Two chains work a robot's wrist: one tilts its housing, the other turns a gear inside. The same chain wheel should serve both, so 20 are needed a year.

Measured outward from the face that it drives:

- The chain is 06B-1, centred at 17 mm, on 24 teeth to match the driving wheel.
- The driven face has six M4 threads on radius 16, with three Ø4 dowel holes between them. A tooth must stand in line with each of these holes, to time the chain.
- A spigot must fit a Ø40.04 recess 6 mm deep in the housing or, at the gear, a 40 × 52 × 7 bearing. Beyond that, a cover with a Ø48 hole surrounds it up to 9 mm, and then a bronze thrust ring, 44.1 × 58 and 5.31 mm long, on which the inner side of the toothed disc runs.
- It turns on a fixed Ø16 axle in a needle bearing, 16 × 22 × 16.
- A thrust cup runs on its outer face between Ø41 and Ø50. The screw heads must stay inside that.
- Torque peaks at 80 N m.

At 80 N m the chain pulls 80/0.0365 = 2.2 kN on a 36.5 mm pitch radius. C45 steel suits the teeth and the pressed bearing. The body is turned from bar, then the teeth and holes are cut in one holding on the mill, so that the teeth are timed to the dowels.

The wheel is 19.65 mm long. A Ø40.02 spigot, 7 mm long, fits both the housing and the ball bearing, and a Ø44 shoulder stops the bearing and centres the thrust ring. The teeth are 5.3 mm wide, at the outer end. The needle bearing is pressed in from there, under the chain, so the pull hardly tips the wheel.

Six M4 screws would hold barely 80 N m by friction. Three dowels carry the torque instead: 80/0.016/3 = 1.7 kN each, or 133 MPa of shear. The screw heads end at Ø39, which leaves the running track of the thrust cup flat.

CAD program (CadQuery, mm):

```python
"""Wrist sprocket. The driven face lies at z = 37, and z points outward."""

import math
import cadquery as cq

CLEAR = {3: 3.4, 4: 4.5, 5: 5.5, 6: 6.6, 8: 9, 10: 11, 12: 13.5, 20: 22}
TIGHT = 0.03
SNUG = 0.02


def circle_of(radius, count, start=0):
    return [(radius * math.cos(a), radius * math.sin(a)) for a in (math.radians(start + 360 * k / count) for k in range(count))]


CHAIN_PITCH = 9.525
CHAIN_ROLLER = 6.35
CHAIN_Y = 54
TEETH = 24
TOOTH_T = 5.3
CHAIN_R = CHAIN_PITCH / 2 / math.sin(math.pi / TEETH)
SPROCKET_D = 77
WRIST_DIP = 7.5
GEAR_BACK = 37
WRIST_AXLE = 16
NEEDLE = (16, 22, 16)
WRIST_BEARING = (40, 52, 7)
SPROCKET_HUB = 44
SPROCKET_SCREWS = circle_of(16, 6)
SPROCKET_DOWELS = circle_of(16, 3, 30)
EDGE = 0.5


def tooth_gaps(start):
    """The gaps of an ISO 606 sprocket, the first at the angle start."""
    bed, flank, half = 0.505 * CHAIN_ROLLER, 0.12 * CHAIN_ROLLER * (TEETH + 2), math.radians(70 - 45 / TEETH)
    rim = SPROCKET_D / 2 + 0.5
    meet = cq.Vector(CHAIN_R - bed * math.cos(half), bed * math.sin(half))
    centre = cq.Vector(CHAIN_R - (bed + flank) * math.cos(half), (bed + flank) * math.sin(half))
    turn = math.atan2(centre.y, centre.x) - math.acos((centre.Length ** 2 + rim ** 2 - flank ** 2) / (2 * centre.Length * rim))
    tip = cq.Vector(rim * math.cos(turn), rim * math.sin(turn))
    middle = centre + ((meet + tip) * 0.5 - centre).normalized() * flank
    gap = (
        cq.Workplane("XY")
        .moveTo(meet.x, meet.y)
        .threePointArc((CHAIN_R - bed, 0), (meet.x, -meet.y))
        .threePointArc((middle.x, -middle.y), (tip.x, -tip.y))
        .lineTo(rim + 1, -tip.y)
        .lineTo(rim + 1, tip.y)
        .lineTo(tip.x, tip.y)
        .threePointArc((middle.x, middle.y), (meet.x, meet.y))
        .close()
        .extrude(TOOTH_T, both=True)
        .val()
    )
    return (
        cq.Workplane("XY", origin=(0, 0, CHAIN_Y))
        .polarArray(0, start, 360, TEETH)
        .eachpoint(lambda loc: gap.moved(loc))
    )


TEETH_IN, TEETH_OUT = CHAIN_Y - TOOTH_T / 2, CHAIN_Y + TOOTH_T / 2

# Half the section of the turned piece; every outer corner gets a lead-in.
seat_r, seat_end = (WRIST_BEARING[0] + SNUG) / 2, GEAR_BACK + WRIST_BEARING[2]
hub_r, rim_r = SPROCKET_HUB / 2, SPROCKET_D / 2
bore_r, needle_r = (WRIST_AXLE + 2) / 2, (NEEDLE[1] - TIGHT) / 2
needle_end = TEETH_OUT - NEEDLE[2] - 0.5
section = [
    (bore_r + EDGE, GEAR_BACK),
    (seat_r - EDGE, GEAR_BACK),
    (seat_r, GEAR_BACK + EDGE),
    (seat_r, seat_end),
    (hub_r - EDGE, seat_end),
    (hub_r, seat_end + EDGE),
    (hub_r, TEETH_IN),
    (rim_r - EDGE, TEETH_IN),
    (rim_r, TEETH_IN + EDGE),
    (rim_r, TEETH_OUT - EDGE),
    (rim_r - EDGE, TEETH_OUT),
    (needle_r + EDGE, TEETH_OUT),
    (needle_r, TEETH_OUT - EDGE),
    (needle_r, needle_end),
    (bore_r + EDGE, needle_end),
    (bore_r, needle_end - EDGE),
    (bore_r, GEAR_BACK + EDGE),
]

sprocket = (
    cq.Workplane("XZ")
    .polyline(section)
    .close()
    .revolve(360, (0, 0), (0, 1))
    .cut(tooth_gaps(WRIST_DIP))
    .copyWorkplane(cq.Workplane("XY", origin=(0, 0, TEETH_OUT)))
    .pushPoints(SPROCKET_SCREWS)
    .hole(CLEAR[4])
    .copyWorkplane(cq.Workplane("XY", origin=(0, 0, TEETH_OUT)))
    .pushPoints(SPROCKET_DOWELS)
    .hole(4 - TIGHT)  # the dowels carry the torque
)

result = sprocket
```
